This cover closes the rear half of a robot's base, and is part of its bumper. Technicians remove it for every battery change. Datum: robot's axis at the floor; angles run from the left flank toward the rear.

- A white panel is bonded inside it. The panel's outer radius is 283 at 190 high, 280 at 245, 270 at 300 and 249 at 360, and it must show at the rear, from about 220 up.
- Front cover: meets it at both flanks, where its edge is 442 high.
- Four steel tabs inside, tapped M4, 192 high, at 20, 58, 122 and 160°.
- Two M4 inserts in the front cover's inner strips, 350 high, 20° behind each flank.
- A lower rim, 526 across at its top, ends at 132.
- Pushes of up to 160 N anywhere.
- 100 a year.

The base bulges at 190 mm and narrows above and below, so a closed ring would lock onto its tool. Half a ring, parted at the flanks, pulls straight off. It is vacuum-formed in ABS, trimmed and painted. The 3 mm wall is what must be left after forming. The sheet has to cover the tool's two ends as well as the half round: in a frame 50 mm clear of the tool it stretches to about 2.1 times its area, so a 3 mm sheet would thin to 1.4 mm on average and a 6 mm sheet to 2.9 mm, with less in places. Start from about 8 mm, which leaves 3.8 mm on average, and measure the wall of the first cover at its thinnest.

The inside follows the white panel's curve 0.2 mm off, which leaves room for the glue. The lower edge is at 130 mm, just overlapping the rim's top. The upper edge is one arc, from 442 mm at the flanks down to a dip at the rear that shows the panel. The ends stop 0.3 mm short of the parting plane.

Six 4.5 mm holes take flanged M4 screws from outside, so the cover comes off without reaching inside. Four of them bear on the steel tabs at the widest height, where a leg or a wall touches first, and the push goes straight into the bumper. The other two hold the tall ends flush with the front cover.

The part in build123d (millimetres):

```python
"""Rear skirt. The same form as the front skirt, but screwed on from outside; it opens the base, and bares the screws of the front skirt.
Built facing the front (-y), with its origin on the robot's axis at the floor; turn it half round that axis to fit it."""

from functools import cache
from build123d import *

SIDES = (1, -1)  # left, right
CLEAR = {3: 3.4, 4: 4.5, 5: 5.5, 6: 6.6, 8: 9}  # clearance holes for screws
SEAM = 0.3  # each half shell stops this short of its parting
FAR = 800  # length of a cut that goes through everything
WALL = 3
BODY = [(272, 90), (279, 135), (283, 190), (280, 245), (270, 300), (249, 360), (216, 420), (184, 480), (160, 540), (150, 620)]  # radius, height
SKIRT_Z, SKIRT_LAP = 130, 0.2
SKIRT_EDGE = [(0, 442), (-160, 366), (-292, 200)]  # arch from the flank to the dip, seen from the side
BUFFER = (20, 30)
SKIRT_SCREW_H = 24
REAR_TABS = (20, 58, 122, 160)
LAP_ANGLE = 20
SKIRT_LAP_SCREW_Z = 350
PLATE = 4
PLATE_Z = 130
PLATE_TOP = PLATE_Z + PLATE
RING_Z = PLATE_TOP + BUFFER[1]
RING_TOP = RING_Z + PLATE
STAY_T = 4


def body_line():
    return Edge.make_spline([Vector(p) for p in BODY], tangents=[Vector(0.18, 1).normalized(), Vector(0, 1)])


@cache
def belly(inset=0.0):
    """The vase below the waist, inset from the white surface."""
    line = body_line()
    points = [line @ (k / 30) + (line % (k / 30)).rotate(Axis.Z, 90) * inset for k in range(31)]
    with BuildPart() as form:
        with BuildSketch(Plane.XZ):
            with BuildLine():
                Spline(*points)
                Polyline(points[-1], (0, points[-1].Y), (0, points[0].Y), points[0])
            make_face()
        revolve(axis=Axis.Z)
    return form.part


def inner_radius(z, inset):
    return (belly(inset) & Face.make_rect(FAR, FAR, Plane.XY.offset(z))).bounding_box().max.X


def slab(y, z, width=FAR):
    """The room between two values of y and two of z."""
    return Solid.make_box(width, y[1] - y[0], z[1] - z[0], Plane((-width / 2, y[0], z[0])))


def seat_on(form, z, side=1):
    """Where a screw that goes into a lap bears on the outside of a form; z points outward."""
    way = Vector(side, 0, 0).rotate(Axis.Z, side * LAP_ANGLE)
    point, normal = max(form.faces().sort_by(SortBy.AREA)[-1].find_intersection_points(Axis((0, 0, z), way)), key=lambda hit: hit[0].dot(way))
    return Plane(point, z_dir=normal)


def skirt_seat(side):
    return seat_on(belly(-SKIRT_LAP - WALL), SKIRT_LAP_SCREW_Z, side)


@cache
def make_front_skirt():  # the skirt parts at the flanks to come off the forming tool
    with BuildPart() as skirt:
        add(belly(-SKIRT_LAP - WALL))
        add(slab((-FAR, -SEAM), (SKIRT_Z, SKIRT_EDGE[0][1] + 10)), mode=Mode.INTERSECT)
        add(belly(-SKIRT_LAP), mode=Mode.SUBTRACT)
        with BuildSketch(Plane.YZ):
            with BuildLine():
                ThreePointArc(*SKIRT_EDGE)
                Polyline(SKIRT_EDGE[-1], (SKIRT_EDGE[-1][0], FAR), (0, FAR), SKIRT_EDGE[0])
            make_face()
        extrude(amount=FAR, both=True, mode=Mode.SUBTRACT)
    return skirt.part


@cache
def tab_leg():
    """The middle of a skirt tab's leg, at its screw; z points outward, square to the skirt's wall, and y up along it."""
    low, high = (inner_radius(RING_TOP + SKIRT_SCREW_H + h, -SKIRT_LAP) for h in (-10, 10))
    return Plane(((low + high) / 2 - STAY_T / 2 - 0.35, 0, RING_TOP + SKIRT_SCREW_H), x_dir=(0, 1, 0), z_dir=(20, 0, low - high))


def skirt_screw_seats():
    """On the outside of the rear skirt, which is formed facing the front."""
    return [Rot(0, 0, a + 180) * tab_leg().offset(STAY_T / 2 + WALL + 0.45).location for a in REAR_TABS] + [Rot(0, 0, 180) * skirt_seat(s).location for s in SIDES]


with BuildPart() as skirt:
    add(make_front_skirt())
    with Locations(skirt_screw_seats()):
        Cylinder(CLEAR[4] / 2, 4 * WALL, mode=Mode.SUBTRACT)

result = skirt.part
```
